Each flat ear of a robot's character head needs a seat on the head's round side. Datum: the middle of the head's face; x across, y up, z forward.

1. The head's side is a cylinder along z, radius 45 about (0, -5), with no change of section near the ears.
2. The ear's inner face passes through x = 47.5, y = 5, z = -29 on the right, its normal tipped 5 degrees upward. The left side mirrors it.
3. The ear is 3.2 mm thick and has a 6.6 mm square hole. Its tip is 54 mm from there.
4. A 2.9 mm tapping screw with an 11 mm washer passes through ear and seat into the head.
5. The ear must not turn when somebody knocks it.
6. Dry indoor use, in view.
7. Two per robot, 400 a year.

With a hollow on one side and a square on the other, this piece has no broad flat face to stand on in a filament printer. It is therefore sintered from PA12 powder, which needs no supports.

The seat is a disc 23 mm across. Its underside is cut to the head's 45 mm radius, so the disc is about 3.2 mm thick at its thinnest and up to 5.2 mm toward the top, which makes up most of the difference between the ear's angle and the head's slope; the top edge stands up to 1.5 mm off the head. That curve keeps the disc itself from turning.

A 6.4 mm square stands on it and enters the ear's hole with 0.1 mm of play on each side. It is 2.8 mm high, 0.4 mm less than the ear, so the washer clamps the ear and not the square.

The 3.4 mm hole clears the screw. The head's section is constant there and the square is symmetrical, so one piece serves both sides.

The part in CadQuery (millimetres):

```python
"""Ear mount. A saddle between the head's side and an ear.

The origin is where the screw's axis meets the right ear's inner face: x points up along that face, y forward, z out of the head.
"""

import math
import cadquery as cq

CLEAR = {1.6: 1.8, 2: 2.4, 2.5: 2.9, 3: 3.4, 4: 4.5, 5: 5.5, 6: 6.6}
RIGHT = (1, 0, 0)
BACK = (0, 1, 0)


def tangents(circles):
    """For each circle (x, y, r) of an outline: centre, radius, the normal at which the outline meets it, and its turn."""
    ways = []
    for (x0, y0, r0), (x1, y1, r1) in zip(circles, circles[1:] + circles[:1]):
        ways.append(math.atan2(y1 - y0, x1 - x0) - math.acos((r0 - r1) / math.hypot(x1 - x0, y1 - y0)))
    return [(x, y, r, a, (b - a) % math.tau) for (x, y, r), a, b in zip(circles, ways[-1:] + ways, ways)]


def outline(circles):
    """The wire that a belt takes anticlockwise round circles (x, y, r)."""
    belt = cq.Workplane("XY")
    for k, (x, y, r, a, turn) in enumerate(tangents(circles)):
        start, middle, end = [(x + r * math.cos(a + turn * f), y + r * math.sin(a + turn * f)) for f in (0, 0.5, 1)]
        belt = belt.lineTo(*start) if k else belt.moveTo(*start)
        belt = belt.threePointArc(middle, end)
    return belt.close()


HEAD_FRONT = [(-32.5, -22.5, 12), (32.5, -22.5, 12), (0, -5, 45)]
HEAD_DEEP = 62
EAR_AT = (5, -29)
EAR_OUT = 47.5
EAR_THICK = 3.2
EAR_LEAN = 5
EAR_KEY = 6.4
EAR_KEY_HIGH = EAR_THICK - 0.4
EAR_PLACE = cq.Location(cq.Plane(origin=(EAR_OUT, *EAR_AT), xDir=BACK, normal=RIGHT)) * cq.Location((0, 0, 0), (0, 1, 0), EAR_LEAN)

head = outline(HEAD_FRONT).extrude(-HEAD_DEEP)
key = cq.Workplane("XY").rect(EAR_KEY, EAR_KEY).extrude(EAR_KEY_HIGH).edges("|Z").fillet(1)

mount = (
    cq.Workplane("XY")
    .circle(23 / 2)
    .extrude(-5.2)
    .cut(cq.Workplane(obj=head.val().moved(EAR_PLACE.inverse)))
    .union(key)
    .faces(">Z")
    .workplane(origin=(0, 0, EAR_KEY_HIGH))
    .hole(CLEAR[3])
)

result = mount
```
